When a prosthetic knee swings, its damper tends to rock in the shin frame, which could trip the stance valve by mistake. A small oil-fed plunger pushes against the frame to counter that.

Datum is the housing's lower face. The plunger's bore is 10 mm in diameter and 9 mm deep, fed with oil at its closed end. The aluminium frame lies 2.5 mm below the face when the damper is at rest, and comes 0.93 mm closer when it rocks by 2°. A ring with a 6 mm hole sits in the bore's mouth, from 0.5 to 3 mm deep. It must keep the plunger from falling out when the damper is off the frame.

Oil pressure reaches 4.3 MPa before the feed is cut off. The plunger moves at every step, must slide easily and must not wear the frame. -10 to 50 °C, 400 a year.

The force is modest: 78.5 mm² × 4.3 MPa = 340 N. On the nose's flat end, 5.1 mm across inside its chamfer, that is under 17 MPa, which acetal carries. Acetal also slides on aluminium without grease and doesn't score it, so I turn the plunger from acetal rod.

It is 10.3 mm long. With the nose on the frame, 1.2 mm stays free above the head, more than the 0.93 mm that rocking takes up.

The head is 9.92 mm in diameter and 4.2 mm long. That is enough for one groove with a 1.5 mm O-ring, squeezed 15% to seal without much drag. Below it the nose narrows to 5.9 mm and passes the ring's 6 mm hole. The shoulder between them can't pass, so the ring keeps the plunger in. At rest the shoulder is 0.6 mm clear of the ring.

CAD program (build123d, mm):

```python
"""Balance plunger, nose down: z = 0 is the nose's end, on the frame, 2.5 mm below the housing's lower face at rest.

FLOOR (the housing's lower face) and BULKHEAD (the frame) are heights from the knee axis; only the distance between them counts here.
"""

import math
from build123d import *

FLOOR = -65
STILL = 0.2
STEM = 0.15
BALANCE_D = 10
BALANCE_DEPTH = 9
BALANCE_HEAD = 4.2
BALANCE_NOSE = 6
BALANCE_STROKE = 1.2
BULKHEAD = FLOOR - 2.5


def half_section(points):
    """The face (radius, z) that a round piece is revolved from; a point with a third number ends an arc of that radius."""
    corners = [Vector(p[0], 0, p[1]) for p in points]
    edges = []
    for a, b, p in zip(corners[-1:] + corners, corners, points):
        if len(p) == 2:
            edges.append(Edge.make_line(a, b))
        else:
            sag = p[2] - math.copysign(math.sqrt(p[2] ** 2 - (b - a).length ** 2 / 4), p[2])
            edges.append(Edge.make_three_point_arc(a, (a + b) / 2 + Vector((b - a).Z, 0, -(b - a).X).normalized() * sag, b))
    return Face(Wire(edges))


def groove(r, z, cord, bore, squeeze=STILL):
    """Corners of an O-ring groove centred on z, in rising z, on a land of radius r that seals in the bore."""
    half, root = {1: 0.7, 1.5: 1, 2: 1.35}[cord], bore / 2 - (1 - squeeze) * cord
    return [(r, z - half), (root, z - half), (root, z + half), (r, z + half)]


BALANCE_L, BALANCE_R, NOSE_R = FLOOR + BALANCE_DEPTH - BALANCE_STROKE - BULKHEAD, BALANCE_D / 2 - 0.04, BALANCE_NOSE / 2 - 0.05
BALANCE_SEAL_AT = BALANCE_L - BALANCE_HEAD / 2
BALANCE_PLUNGER = [(0, 0), (NOSE_R - 0.4, 0), (NOSE_R, 0.4), (NOSE_R, BALANCE_L - BALANCE_HEAD), (BALANCE_R, BALANCE_L - BALANCE_HEAD), *groove(BALANCE_R, BALANCE_SEAL_AT, 1.5, BALANCE_D, STEM),
                   (BALANCE_R, BALANCE_L - 0.3), (BALANCE_R - 0.3, BALANCE_L), (0, BALANCE_L)]

with BuildPart() as plunger:
    revolve(half_section(BALANCE_PLUNGER), Axis.Z)

result = plunger.part
```
